The lower corners of our robot get scraped by pallets and door frames, and need a cover that survives it. This one goes on the front left and rear right corners: 300 a year.

Datum: the robot's middle and the floor. The flat panels that it joins have their outer faces at y 572 and x 397, and stop short of the corner. The corner's centre is at x 280, y 455. A kick strip lies over the guard from z 70 to 130, with an inner radius of 118.5 about that centre; it ends at x 226.

M4 threads in the panels: on the end face at x 266 (z 141, 210) and x 235 (z 81, 120); on the flank at y 403 (z 100, 141, 210). At one corner a switch 29 mm across sits at x 215, z 256.

A laser scanner looks out above z 285 and slides out through this corner for service. Knocks reach 5 J.

Paint would soon be scraped off here, so I use brushed 304, laser-cut and rolled. The space between the panels' faces and the kick strip is 1.5 mm, and that sets the sheet. The outer radius is 118.5, so the strip lies on it without a gap.

The guard runs from z 70 to 285, up to the scanner's slot and no higher. On the flank it ends at y 393, 10 mm past its screws.

The end face has a step. Below z 130 the sheet reaches to x 226, so that the kick strip's screws at x 235 clamp it too. Above that it is cut back to x 257: the switch's rim reaches x 229.5, and a full-height edge at 226 would run into it.

All seven holes are plain 4.5 mm and open from outside, so the guard comes off after the kick strip, with the same key, and frees the scanner. A hard knock may dent it; then it is replaced.

The model, in build123d:

```python
"""Corner guard, drawn at the front left: x runs to the robot's left and the front is at -y, so the brief's y values are negative here."""

from build123d import *

WIDTH, LENGTH, CORNER_R = 800, 1150, 120
CX, CY = WIDTH / 2 - CORNER_R, LENGTH / 2 - CORNER_R  # centre of a corner
TRIM_T, PANEL_T = 1.5, 2
GUARD_R = CORNER_R - TRIM_T
SKIRT_Z, KICK_TOP = 70, 130
KICK_END, GUARD_END, SEAM_Y = 226, 257, 393
GUARD_SCREWS = [(GUARD_END + 9, z) for z in (141, 210)]
KICK_SCREWS = [(KICK_END + 9, z) for z in (81, 120)]
FLANK_Y, FLANK_SCREWS_Z = SEAM_Y + 10, (100, 141, 210)
PLATE_Z = 215
PLATE_T = 10
PLATE_TOP = PLATE_Z + PLATE_T
SPACER_L = 55
SHELF_T = 3
SHELF_Z = PLATE_TOP + SPACER_L + PANEL_T
SHELF_TOP = SHELF_Z + SHELF_T
CLEAR = {3: 3.4, 4: 4.5, 5: 5.5, 6: 6.6, 8: 9, 10: 11, 12: 13.5}
UP = (0, 0, 1)


def level(z):
    return Plane.XY.offset(z)


def across(y):
    return Plane.XZ.offset(-y)


def lengthwise(x):
    return Plane.YZ.offset(x)


def on(plane, spots, flip=False):
    """Places for fasteners whose heads bear on the plane."""
    return [Location(plane) * Pos(*spot) * Rot(180 * flip, 0, 0) for spot in spots]


def drill(plane, spots, d, depth=None):
    """Holes square to the plane: right through, or to that depth."""
    with Locations(*on(plane, spots)):
        Hole(d / 2, depth or 2 * LENGTH)


def folded(points, t, outer_r, plane=Plane.XY):
    """The section of a sheet whose outer face runs through the points, turning left by right angles."""
    outer = [Vector(p) for p in points]
    sides = [(b - a).normalized().rotate(Axis.Z, 90) * t for a, b in zip(outer, outer[1:])]
    inner = [p + u + v for p, u, v in zip(outer, [Vector(), *sides], [*sides, Vector()])]
    with BuildSketch(plane) as section:
        with BuildLine():
            FilletPolyline(*outer, radius=outer_r)
            FilletPolyline(*inner, radius=outer_r - t)
            Line(outer[0], inner[0])
            Line(outer[-1], inner[-1])
        make_face()
    return section.sketch


x, y = CX + GUARD_R, CY + GUARD_R
with BuildPart() as p:
    extrude(folded([(KICK_END, -y), (x, -y), (x, -SEAM_Y)], TRIM_T, GUARD_R, level(SKIRT_Z)), amount=SHELF_TOP - SKIRT_Z, dir=UP)
    with Locations((GUARD_END, -y, KICK_TOP)):
        Box(100, 10, SHELF_TOP, align=(Align.MAX, Align.CENTER, Align.MIN), mode=Mode.SUBTRACT)
    drill(across(-y), GUARD_SCREWS + KICK_SCREWS, CLEAR[4], 3)
    drill(lengthwise(x), [(-FLANK_Y, z) for z in FLANK_SCREWS_Z], CLEAR[4], 3)

result = p.part
```
